A robot's battery slides in and out endways through a door. This part carries one long edge of it and guides it.

- Pack: 180 mm wide, 600 mm long, 19 kg, flat underneath.
- Datum: the pack's lower long edge; x points away from the pack, z up, y along it towards the door.
- The tub's aluminium floor has its top at z = −22 and must stay watertight.
- The pack needs 2 mm of side play.
- In place it spans y = −300 to 300. The door's wall is at about y = 400, and the pack should be carried nearly that far while a trolley takes it over.
- Load: half the pack, 93 N at rest. Allow six times that, 560 N, for kerb knocks.
- Dry inside.
- 120 a year, used in pairs on opposite sides.

Three jobs, one section: a shelf under the pack, a lip beside it and a leg down to the floor. A Z bent from 2 mm sheet gives all three with two brake bends, and the 5052-H32 both bends and welds well.

The lip's inner face stands 2 mm from the pack. The bend's inner radius, also 2 mm, begins right below the pack's lower edge, so on the bare shelf a square-edged pack would have no free play and would climb the bend as it shifts. The shelf therefore lies 2 mm below the pack, and a hard plastic strip, 2 mm thick and 16 mm wide, fills the gap. The pack then lies beside the straight part of the lip, and has its 2 mm. The strip is self-adhesive, and is stuck along the shelf's flat once the rail is welded in and painted, because it would not stand that heat. Its ends are bevelled so that the pack does not peel it off. The model below is the rail without the strip. The lip rises 12 mm above the shelf, 10 mm of it beside the pack, and its ends are rounded so that the pack does not catch on a corner.

The leg stands under the pack, so the shelf overhangs it by at most about 18 mm. With 560 N spread over 600 mm, the bend sees 0.93 × 18 = 17 N·mm per mm of length, or 6 × 17 / 2² = 25 MPa. That is far below yield, so thicker sheet would gain nothing.

At 700 mm the rail runs from the pack's inner end to just short of the door. The pack is still guided as it comes out. The section is the same from end to end, so a rail turned round serves the other side.

The model, in FreeCAD:

```python
"""Battery rail. A Z that stands on the tub's floor. The battery's lower long edge lies on x = 0, z = 0: on the strip that is stuck to the shelf, and beside the lip.
Here y = 0 is the rail's middle. In place that lies at y = 48 from the battery's middle, towards the door, so the rail runs from -302 to 398."""

import math
import FreeCAD as App
import Part
from FreeCAD import Vector

FLOOR_Z = 150
TUB_T = 2
BATTERY_Z = 174
BATTERY_PLAY = 2
STRIP_T = 2  # the plastic strip, not drawn, lifts the battery clear of the lip's bend
SLIDE_L = 700
SLIDE_SHELF = 16
SLIDE_LIP = 10


def inner_radius(t):
    return t if t < 4 else 1.25 * t


def bend(x, z, radius, start, end):
    """An arc about (x, z) in the rail's end plane, between two angles from the x axis towards z."""
    angles = [math.radians(a) for a in (start, (start + end) / 2, end)]
    return Part.Arc(*[Vector(x + radius * math.cos(a), -half, z + radius * math.sin(a)) for a in angles]).toShape()


def line(*points):
    """Straight edges through these (x, z) points in the rail's end plane."""
    return Part.makePolygon([Vector(x, -half, z) for x, z in points]).Edges


t, half = TUB_T, SLIDE_L / 2
leg, edge, under = BATTERY_Z - STRIP_T - FLOOR_Z - 3 * t, BATTERY_PLAY - t, -STRIP_T - t  # under: the shelf's underside
inner = inner_radius(t)
outer = inner + t
back = edge - SLIDE_SHELF
lip_z = under + outer  # the centre of the lip's bend
leg_z = under - inner  # the centre of the leg's bend

profile = Part.Wire(
    line((back, under), (edge, under))
    + [bend(edge, lip_z, outer, -90, 0)]
    + line((edge + outer, lip_z), (edge + outer, lip_z + SLIDE_LIP), (edge + inner, lip_z + SLIDE_LIP), (edge + inner, lip_z))
    + [bend(edge, lip_z, inner, 0, -90)]
    + line((edge, under + t), (back, under + t))
    + [bend(back, leg_z, outer, 90, 180)]
    + line((back - outer, leg_z), (back - outer, leg_z - leg), (back - inner, leg_z - leg), (back - inner, leg_z))
    + [bend(back, leg_z, inner, 180, 90)]
)
rail = Part.Face(profile).extrude(Vector(0, SLIDE_L, 0))

# the lip's upper corners
corners = [
    e for e in rail.Edges
    if abs(e.CenterOfMass.z - lip_z - SLIDE_LIP) < 0.01 and abs(abs(e.CenterOfMass.y) - half) < 0.01
]
result = rail.makeFillet(6, corners)
Part.show(result)
```
